Two 5 mm steel plates carry the gears of a valve actuator between them. Four of these parts hold the plates apart and together.

- Distance between the plates' inner faces: 42 mm. The gear shafts have only 0.4 mm of end play in it, so all four must agree closely.
- Each plate has a 6.6 mm hole on the part's axis. An M6 screw comes through it from outside and reaches 11 mm past the plate.
- Room round the axis: a circle 15 mm across, beyond which a stop screw's head may move.
- Load: the clamping force of the screws. Separate posts locate the plates and take the sideways forces.
- Fitters use hand tools and must be able to stop the part from turning.
- Inside a closed box with greased gears, -20 to 50 °C.
- Four per actuator, 12,000 a year.

A spacer with a thread in each end does both jobs, and one spacer serves all four places.

It is made from bright hexagon bar, 10 mm across flats. A fitter can hold the flats with a spanner while tightening, which a round bar would not allow without extra milling. The corners measure 11.5 mm across, inside the 15 mm circle, and 2 mm of steel remains between the M6 thread and each flat.

Only the ends are machined. They are faced to 42 mm, the one size that matters, since it sets the end play of the gear shafts.

Each thread is 13.5 mm deep for a screw that reaches 11 mm, so the screw clamps the plate before it runs out of thread. The 5 mm drill goes to 16 mm to leave room for the tap.

With 24,000 threads to cut a year, free-cutting steel is worth having for its short chips. Thin zinc plating keeps off rust.

The model, in FreeCAD:

```python
"""Pillar."""

import FreeCAD as App
import Part
from FreeCAD import Vector
from math import cos, radians, sin, tan

TAP_DEPTH = 13.5
TAP_DRILL_DEPTH = 16
GAP = 42
PILLAR_HEX = 10


def drilled(d, z0, z1):
    """A blind hole from z0 to z1, with the point of a 140 degree drill."""
    point = d / 2 * tan(radians(20))
    way = Vector(0, 0, 1 if z1 > z0 else -1)
    hole = Part.makeCylinder(d / 2, abs(z1 - z0), Vector(0, 0, z0), way)
    return hole.fuse(Part.makeCone(d / 2, 0, point, Vector(0, 0, z1), way))


def tapped(z, way):
    thread = Part.makeCylinder(3, TAP_DEPTH, Vector(0, 0, z), Vector(0, 0, way))
    return thread.fuse(drilled(5, z, z + way * TAP_DRILL_DEPTH)).removeSplitter()


def hexagon(across, z0, z1):
    radius = across / 2 / cos(radians(30))
    points = [
        Vector(radius * cos(radians(60 * i)), radius * sin(radians(60 * i)), z0)
        for i in range(6)
    ]
    outline = Part.makePolygon(points + points[:1])
    return Part.Face(outline).extrude(Vector(0, 0, z1 - z0))


pillar = hexagon(PILLAR_HEX, 0, GAP)
pillar = pillar.cut(tapped(0, 1)).cut(tapped(GAP, -1))

result = pillar.removeSplitter()
Part.show(result)
```
